A toy robot's gear train runs between two case halves that meet at y = 0, and this left half must close it (positions are x, backward, and height above a line 1 mm over the floor). It supports a 1.5 mm axle at (5, 6) beside a wheel face 10.8 mm out, and retains three 1 mm pins at (5, 11.4), (3.6, 16.5) and (-0.8, 19.6) with tips 8.5 mm out, whose 8.8 mm gears reach 3.7, 5.3 and 6.9 mm out; the motor's seat in the right half, 8 mm across at (-4.1, 23.8), reaches 3.6 mm into this one, and the motor's pinion 7 mm; the right half offers a 1.63 mm hole at (-7.5, 3.9), a 1.63 × 2.03 mm slot at (7.7, 22.3) and 1.7 mm screws at (-2.9, 5.6) and (12.9, 5). Outside, a foot with 5.75 and 4.15 mm bores, which step at 14.7 mm out and end at 15.8, rocks about (0, 19.3) under a 2 × 6 mm screw, a 1.3 mm torso floor at 13.5 rests on the case, the robot slides on it at x = -14, and the last gear pushes with 3.8 N; 200,000 a year.

The axle and the foot run directly in or on this part, so I mould it in acetal, which slides well when greased and needs no bushes. It draws sideways, along all its holes.

The axle hole is 1.6 mm and runs out to 10.7, where its boss stops 0.1 mm short of the wheel. The pins get sockets of 1.15 mm with a lead-in: the other half places them, and a close fit here would fight it. Beside each pin a thrust post ends 0.1 mm from the gear.

Two 1.6 mm dowels are moulded on, and the screws cut into 1.35 mm pilots. The foot's post is 5.6 mm, stepping to 4 mm, with a pilot for its own screw. Two rails leave 1.6 mm for the torso's floor. A 1 mm keel carries half of the front skid, and half of a rear one that hangs 1 mm off the floor against tipping.

The part in build123d (millimetres):

```python
"""Case left."""

import functools
import math
from build123d import *

WALL = 1.3  # the torso's floor
DRAFT = 1
SCREW_PILOT = 1.35
LEAD_IN = 0.3
TORSO_BOTTOM = 13.5
PIVOT_Z = 19.3
FOOT_WELL_OUT = 15.8
MODULE = 0.3
PINION_TEETH = 8
WHEEL_TEETH = 28
GEAR_CLEAR = 0.04
CENTRES = MODULE * (PINION_TEETH + WHEEL_TEETH) / 2 - GEAR_CLEAR  # under load the gears take up their play; the contact ratio is then 1.2, and over 1 at all tolerances
TYRE_D = 14
WHEEL_IN = 10.8
END_FLOAT = 0.1
AXLE = (5, 6)
AXLE_D = 1.5
AXLE_PLAY = 0.1
FLOOR_Z = AXLE[1] - TYRE_D / 2
TRAIN_ANGLES = [90, 105, 145, 128]  # from each shaft to the next, from the axle up to the motor
SHAFTS = [AXLE]
for angle in TRAIN_ANGLES:
    SHAFTS.append((SHAFTS[-1][0] + CENTRES * math.cos(math.radians(angle)), SHAFTS[-1][1] + CENTRES * math.sin(math.radians(angle))))
GEAR_STEP = 1.6
GEAR_PLAY = 0.1
GEAR_Y = [-6.9 + GEAR_STEP * k for k in (3, 2, 1, 0)]  # left face of the gear on each shaft
PIN_D = 1
PIN_ROOM, PIN_LEAD_IN = 0.15, 0.25  # the right half alone places the pins; the left half's sockets keep them in, and back their tips at a stall
CASE = [(0.2, 1.35, 4.6), (9.8, 1.35, 4.6), (9.8, 17.6, 6), (-1.9, 28.1, 3), (-8.3, 28.1, 3.5), (-8.3, 22, 3), (-5.7, 18.6, 3), (-5.7, 12.2, 1.5), (0.2, 10, 1.5)]  # its inside
CASE_WALL, CASE_OUT, CASE_FLOOR, BEARING_D, BEARING_OUT = 1, 8.5, 1.2, 3.8, WHEEL_IN - END_FLOAT
CASE_SCREWS = [(-2.9, 5.6), (12.9, 5)]
DOWELS = [(-7.5, 3.9), (7.7, 22.3)]
DOWEL_D = 1.6
DOWEL_L = 2.6
RAILS, RAIL_T, RAIL_H = (-4.5, 7), 1, 1.3  # two on each side take the torso's floor between them
KEEL, KEEL_T = [(-14, 0.2), (-14, 2.2), (-3, 7.6), (13, 7), (16.4, 2.4), (15.6, 1), (-3, 1.6)], 1
SKID_D, SKID_LIFT = 3.6, 1
SKIDS = [(-14, FLOOR_Z + SKID_D / 2), (15, FLOOR_Z + SKID_LIFT + SKID_D / 2)]
POST_D, POST_OUT, JOURNAL_D, JOURNAL_OUT, FOOT_SCREW_D = 5.6, 14.6, 4, 16, 2


def side(out=0, at=(0, 0)):
    """The plane that far out on the left, with x and z as its axes and its origin at at."""
    return Plane(origin=(at[0], -out, at[1]), x_dir=(1, 0, 0), z_dir=(0, -1, 0))


def outline(corners, inset=0):
    """A face through the corners, each with its radius, drawn in by inset."""
    if sum(a[0] * b[1] - a[1] * b[0] for a, b in zip(corners, corners[1:] + corners[:1])) < 0:
        corners = corners[::-1]
    spots, runs = [Vector(c[0], c[1]) for c in corners], []
    for k, corner in enumerate(corners):
        come, go = (spots[k] - spots[k - 1]).normalized(), (spots[(k + 1) % len(spots)] - spots[k]).normalized()
        turn = math.atan2(come.cross(go).Z, come.dot(go))
        inward = (come + go).normalized().rotate(Axis.Z, 90)
        spot = spots[k] + inward * (inset / math.cos(turn / 2))
        radius = max(corner[2] - math.copysign(1, turn) * inset, 0.4) if len(corner) > 2 else 0
        reach, sag = radius * abs(math.tan(turn / 2)), math.copysign(radius, turn) * (1 / math.cos(turn / 2) - 1)
        runs.append([spot - come * reach, spot + inward * sag, spot + go * reach] if radius else [spot])
    edges = []
    for run, after in zip(runs, runs[1:] + runs[:1]):
        edges += [Edge.make_three_point_arc(*run)] if len(run) == 3 else []
        edges.append(Edge.make_line(run[-1], after[0]))
    return Face(Wire(edges))


def polar(radius, angle):
    return (radius * math.cos(math.radians(angle)), radius * math.sin(math.radians(angle)))


def oblong(u0, u1, v0, v1, *radius):
    return [(u0, v0, *radius), (u1, v0, *radius), (u1, v1, *radius), (u0, v1, *radius)]


def pad(plane, corners, depth, draft=DRAFT, inset=0, edge=0):
    """An extrusion that narrows by its draft away from the plane, either way; edge rounds its far end."""
    with BuildPart() as prism:
        extrude(outline(corners, inset), amount=abs(depth), taper=draft)
        if edge:
            fillet(prism.faces().sort_by(Axis.Z)[-1].edges(), edge)
    return plane * (prism.part if depth > 0 else prism.part.mirror(Plane.XY)).solid()


def turned(plane, corners):
    """A round body about the plane's normal, from an outline of radii and heights."""
    return plane * Solid.revolve(Plane.XZ * outline(corners), 360, Axis.Z)


def peg(plane, d, length, draft=DRAFT, lead=0):
    """A boss, pin or hole of diameter d on the plane; it narrows by its draft, and lead chamfers its end."""
    tip, way = d / 2 - abs(length) * math.tan(math.radians(draft)), math.copysign(1, length)
    end = [(tip, length - way * lead), (tip - lead, length)] if lead else [(tip, length)]
    return turned(plane, [(0, 0), (d / 2, 0), *end, (0, length)])


def bore(plane, d, length, draft=DRAFT):
    """Like peg, but d is its small end, on the plane."""
    return peg(plane, d, length, -draft)


def mouth(plane, d, lead=LEAD_IN):
    """The lead-in of a hole of diameter d; it goes in along the plane's normal, or against it if lead is negative."""
    return turned(plane, [(0, 0), (d / 2 + abs(lead), 0), (d / 2, lead), (0, lead)])


def case_room():
    return pad(side(), CASE, CASE_OUT - CASE_FLOOR, 0.7)


def case_pilot():
    """For the foot screw."""
    return peg(side(FOOT_WELL_OUT + 1, (0, PIVOT_Z)), 0.8 * FOOT_SCREW_D, -7.4, 0)


@functools.cache
def case_shell():
    """What both halves of the gear case share: tub, keel with its skids, ears for the dowels, rails and foot post."""
    with BuildPart() as shell:
        add(pad(side(), CASE, CASE_OUT, 0.7, -CASE_WALL))
        add(pad(side(), KEEL, KEEL_T))
        for at in SKIDS:
            add(peg(side(0, at), SKID_D, 1.8, lead=0.4))
        for at in DOWELS:
            add(peg(side(0, at), DOWEL_D + 2.2, DOWEL_L - 0.6))
        add(case_room(), mode=Mode.SUBTRACT)
        for z in (TORSO_BOTTOM - RAIL_T - 0.15, TORSO_BOTTOM + WALL + 0.15):
            add(pad(side(CASE_OUT), oblong(*RAILS, z, z + RAIL_T, 0.4), RAIL_H))
        add(peg(side(CASE_OUT, (0, PIVOT_Z)), POST_D, POST_OUT - CASE_OUT, 0.55, 0.2))
        add(peg(side(POST_OUT, (0, PIVOT_Z)), JOURNAL_D, JOURNAL_OUT - POST_OUT, 0, 0.2))
        add(case_pilot(), mode=Mode.SUBTRACT)
    return shell.part


def axle_hole(start):
    """Its mouth is that far out."""
    return peg(side(start, AXLE), AXLE_D + AXLE_PLAY, BEARING_OUT - start, 0) + mouth(side(start, AXLE), AXLE_D + AXLE_PLAY)


floor = CASE_OUT - CASE_FLOOR
with BuildPart() as case:
    add(case_shell())
    add(peg(side(CASE_OUT, AXLE), BEARING_D, BEARING_OUT - CASE_OUT, lead=LEAD_IN))
    add(axle_hole(floor), mode=Mode.SUBTRACT)
    for at in DOWELS:
        add(peg(side(0, at), DOWEL_D, -DOWEL_L, 0, LEAD_IN))
    for at in CASE_SCREWS:
        add(peg(side(0, at), 4.6, 6.4) - case_room())
        add(peg(side(0, at), SCREW_PILOT, 5.2, 0), mode=Mode.SUBTRACT)
    for at, y, angle in zip(SHAFTS[1:4], GEAR_Y[1:], TRAIN_ANGLES[1:]):
        x, z = polar(1.6, angle + 180)
        add(bore(side(GEAR_PLAY - y, (at[0] + x, at[1] + z)), 1.4, floor + y + 0.2, 0.6))  # the gear's face runs on this post
        add(peg(side(CASE_OUT, at), 3, 0.9, lead=LEAD_IN))
        add(peg(side(floor, at), PIN_D + PIN_ROOM, CASE_FLOOR + 0.1, 0), mode=Mode.SUBTRACT)
        add(mouth(side(floor, at), PIN_D + PIN_ROOM, PIN_LEAD_IN), mode=Mode.SUBTRACT)

result = case.part
```
